Four uprights join the upper and lower rails of a small welded frame, which carries a cleaning robot on a facade.

- The rails are 20 mm square box section, 390 mm apart between their facing sides. The cabinet's flat back lies across the front uprights and the rails' ends, so all outer faces must be flush.
- Datum: the middle of the upright's length.
- M6 bolts cross it from front to back at 0 and ±110 mm. They hold a cabinet or a hoist plate.
- On the right side of the frame, M6 bolts also cross it from side to side at ±45 mm, for a valve plate.
- Load: up to 800 N along its length when the robot's lifeline catches.
- All bolts are tightened fully and must not crush the upright.
- Outdoors and wet; 80 a year.

Flush faces between 20 mm rails settle the outside: 20 mm square box section, sawn square to 390 mm. I take 6063-T6, the usual aluminium for such tube, which welds well.

A 1.5 mm wall is enough. The section has 111 mm², and 81 mm² where a 10 mm hole crosses two walls, so 800 N gives 10 MPa.

Such a wall would dent under a tightened M6 bolt. The holes are therefore 10 mm, not 6.6 mm, and go right through, so that a crush sleeve can be welded into each and dressed flush.

The front-to-back holes at 0 and ±110 mm and the side holes at ±45 mm miss each other by 35 mm between their edges. Every upright gets both sets, though only the right-hand ones use the side holes. One part then fits all four corners and cannot be welded in at the wrong place.

CAD program (FreeCAD, mm):

```python
"""Post."""

import FreeCAD as App
import Part
from FreeCAD import Vector

Y, Z = Vector(0, 1, 0), Vector(0, 0, 1)
TUBE, TUBE_WALL = 20, 1.5
SLEEVE_D = 10
TOP_Z, BOTTOM_Z = 190, -220
POST_LENGTH = TOP_Z - BOTTOM_Z - TUBE
POST_BOLTS, POST_SIDE_BOLTS = (-110, 0, 110), (-45, 45)


def box_tube(length, wall, flat_holes=(), upright_holes=()):
    """Box section along x about its middle; holes as (place, diameter), along y and along z."""
    inside = TUBE - 2 * wall
    tube = Part.makeBox(length, TUBE, TUBE, Vector(-length / 2, -TUBE / 2, -TUBE / 2))
    tube = tube.cut(Part.makeBox(length, inside, inside, Vector(-length / 2, -inside / 2, -inside / 2)))
    for x, d in flat_holes:
        tube = tube.cut(Part.makeCylinder(d / 2, TUBE, Vector(x, -TUBE / 2, 0), Y))
    for x, d in upright_holes:
        tube = tube.cut(Part.makeCylinder(d / 2, TUBE, Vector(x, 0, -TUBE / 2), Z))
    return tube


result = box_tube(POST_LENGTH, TUBE_WALL, [(s, SLEEVE_D) for s in POST_BOLTS], [(s, SLEEVE_D) for s in POST_SIDE_BOLTS])
Part.show(result)
```
